Fuses of two sizes are bolted to the same copper lug, from the front only. Something behind the lug has to take the screws, without a spanner on it. Heights are from the pole's centre.

- Lug: 3 mm copper, 20 mm wide, with an 8.4 mm hole at 47 mm and a 5.3 mm hole at 36.5 mm, both on its middle line.
- Large fuse: M8 × 14 screw, through a 1.4 mm washer and a 2.5 mm tag. Small fuse: M5.
- Room behind the lug: 9.4 mm deep, from 32 to 54 mm in height. The plastic housing can be moulded to hold the piece against turning.
- The M8 screw is tightened to 15 Nm, and undone at each fuse change.
- Live, in a dry cabinet. Eight a switch, so 160,000 a year.

One rectangular block with both threads replaces two nuts, and its flat sides are what the housing holds. Drawn flat bar already has the section, so the work is a saw cut and two tapped holes in a jig. Mild steel, zinc plated, is enough.

The block is 8 mm thick. The M8 screw has 14 − 1.4 − 2.5 − 3 = 7.1 mm left for the thread, so nearly the whole thickness is used and the screw's tip stays inside. It also leaves 1.4 mm of room behind.

It is 14 mm wide, which gives 3 mm of steel each side of the M8 thread, and 21 mm long, from 32.5 to 53.5. The threads are 10.5 mm apart, with 4 mm between them. Beyond the M8 thread 2.5 mm is left, and 1.5 mm beyond the M5.

The part in build123d (millimetres):

```python
"""Nut block, drawn as the lower one of a pole. The origin is the pole's centre, so the brief's heights are negative here; the front is towards -Y."""

from contextlib import contextmanager
from build123d import *

FRONT = Plane.XZ
CUT = Mode.SUBTRACT
DRAFT = 0.5
BAR_T = 3
SEAT_FACE = 42
A4_CENTRES = 94
A2_CENTRES = 73
NUT_W = 14
NUT_T = 8
NUT_ENDS = (32.5, 53.5)


@contextmanager
def prism(plane, start, end, mode=Mode.ADD, draft=DRAFT):
    """Extrudes the sketch drawn inside from start to end; it narrows on the way by the draft."""
    root = plane.offset(start)
    with BuildSketch(root, mode=Mode.PRIVATE) as sketch:
        yield
    way = plane.z_dir * (end - start)
    bodies = [Solid.extrude(face, way) for face in sketch.sketch.faces()]
    if draft:
        upright = lambda face: abs(face.normal_at().dot(plane.z_dir)) < 0.01
        bodies = [body.draft(body.faces().filter_by(upright), Plane(root.origin, z_dir=way), draft) for body in bodies]
    add(bodies, mode=mode)


def rect(u0, u1, v0, v1, r=0, mode=Mode.ADD):
    with Locations(((u0 + u1) / 2, (v0 + v1) / 2)):
        if r:
            RectangleRounded(abs(u1 - u0), abs(v1 - v0), r, mode=mode)
        else:
            Rectangle(abs(u1 - u0), abs(v1 - v0), mode=mode)


def rounds(d, *places, mode=Mode.ADD):
    with Locations(*places):
        Circle(d / 2, mode=mode)


with BuildPart() as part:  # tapped M8 and M5
    with prism(FRONT, SEAT_FACE - BAR_T - NUT_T, SEAT_FACE - BAR_T, draft=0):
        rect(-NUT_W / 2, NUT_W / 2, -NUT_ENDS[0], -NUT_ENDS[1])
        rounds(8, (0, -A4_CENTRES / 2), mode=CUT)
        rounds(5, (0, -A2_CENTRES / 2), mode=CUT)

result = part.part
```
